This sheet keeps a 220 V heating layer off the earthed steel wall of an oven chamber, while letting its heat through.

The heating layer covers 310 × 90 mm, gives up to 175 W, and its wire reaches 400 °C. Put the datum at its centre, with x along its length. Five M4 studs stand on the wall at y 0, at x −138, −120, −40, 40 and 120. Each has a flange of 9 mm diameter and 1 mm height at its foot, and the sheet has to lie flat on the wall. The heating layer leaves a strip 17 mm wide free round the studs, from x −146.5 to 128.5. Stiffeners beside it leave 108 mm of width. The sheet is bonded into the heater under heat and then clamped. An oven takes five and we build 800 ovens, so 4,000 a year.

Mica insulates at 400 °C and stays thin, which few other sheets do. I take 0.5 mm. The heat comes from the layer alone, 310 × 90 mm less the free strip, or 0.0232 m². At 175 W the heat flow is about 7,500 W/m², and with a conductivity near 0.25 W/m K the sheet costs only some 15 °C.

It is 320 × 100 mm, so it reaches 5 mm past the live layer on every side and still leaves 4 mm to each stiffener. Corners have a 3 mm radius.

Five 10 mm holes pass over the studs' 9 mm flanges with 0.5 mm all round. With holes smaller than the flanges, the sheet would ride up on them and leave an air gap against the wall. The closest two holes still have 8 mm of mica between them. The live layer stays 3.5 mm clear of every hole's edge.

The shape is flat with plain holes, so a rule die cuts it in one stroke.

The part in CadQuery (millimetres):

```python
"""Short inner mica."""

import cadquery as cq

STUD_FLANGE_D = 9
PAD_W = 100
SHORT_PAD = 320
PAD_STUDS = 4
PAD_HOLE = STUD_FLANGE_D + 1
MICA_T = 0.5
MICA_R = 3
CAP_STUD_IN = 22


def plate_studs(length):
    return [((k + 0.5) * length / PAD_STUDS - length / 2, 0) for k in range(PAD_STUDS)]


length = SHORT_PAD
t = MICA_T

result = (
    cq.Workplane("XY")
    .box(length, PAD_W, t, centered=(True, True, False))
    .edges("|Z")
    .fillet(MICA_R)
    .faces(">Z")
    .workplane(origin=(0, 0, t))
    .pushPoints([*plate_studs(length), (CAP_STUD_IN - length / 2, 0)])
    .hole(PAD_HOLE)
)
```
